Design the shaft that drives both conveyor chains of a bucket elevator, in step with each other, at up to 23 rpm in a dry food plant. Measured from the casing's middle, it carries a sprocket hub 36 mm long centred at 200 mm on each side, a chain wheel's hub 34 mm long centred at 235 mm on the rear side only, and the inserts of two flange bearings from 262 to 300 mm; all bores are 30 mm, and each hub has a key of 8 x 7 x 32 mm. When the torque limiter slips, the motor's chain brings in 96 N m and pulls sideways with 96 / 0.081 = 1,190 N at 236 mm, while a single conveyor chain may take it all, with 96 / 0.1216 = 789 N at 214 mm; 200 shafts are needed a year.

Every bore is 30 mm, so the shaft is one plain diameter, 29.98 mm, and the hubs slide on from the ends. It is stainless 304 bar, faced and chamfered 1.5 mm on the lathe, then milled for its keys. At 604 mm long it ends 2 mm outside each bearing insert.

The three keyways lie in one line. That sets both sprockets at the same angle, so the chains run in step, and one milling set-up cuts all three. Their round ends keep the keys from creeping along. The rearmost stops 11 mm before the bearing, which therefore grips a full round.

At the keyways, 4 mm deep, the shaft counts as 26 mm round and sees 16 x 96,000 / (π x 26³) = 28 MPa in torsion. The two chains, 45 and 67 mm from the bearing's middle, add at most 54 + 53 = 107 N m of bending, or 62 MPa. The key presses on its keyway's side with 96,000 / 13 / (4 x 24) = 77 MPa.

CAD program (CadQuery, mm):

```python
"""Drive shaft."""

import cadquery as cq

HALF = 260
SIDE_T = 2
INSIDE = HALF - SIDE_T
CHAIN_Y = 214
SPROCKET_T = 8
SHAFT_D, SHAFT_HALF = 30, 302
PAD_T = 3
KEY_W = 8
KEY_H = 7
KEY_L = 32
KEY_SINK = 4
DRIVE_HUB_L = 36
SHAFT_PLAY = 0.02

DRIVE_HUB_Y = CHAIN_Y + SPROCKET_T / 2 - DRIVE_HUB_L / 2
WHEEL_HUB_YS = (CHAIN_Y + SPROCKET_T / 2, INSIDE - PAD_T - 3)
KEY_YS = (-DRIVE_HUB_Y, DRIVE_HUB_Y, sum(WHEEL_HUB_YS) / 2)


def key_seat(d, z):
    """The floor of a keyway on a shaft along z."""
    return cq.Workplane("YZ", origin=(d / 2 - KEY_SINK, 0, z))


shaft = (
    cq.Workplane("XY")
    .workplane(offset=-SHAFT_HALF)
    .circle((SHAFT_D - SHAFT_PLAY) / 2)
    .extrude(2 * SHAFT_HALF)
    .faces("|Z")
    .edges()
    .chamfer(1.5)
)
for y in KEY_YS:  # in line, so that both chains run in step
    shaft = shaft.cut(key_seat(SHAFT_D, -y).slot2D(KEY_L, KEY_W, 90).extrude(KEY_H))

result = shaft
```
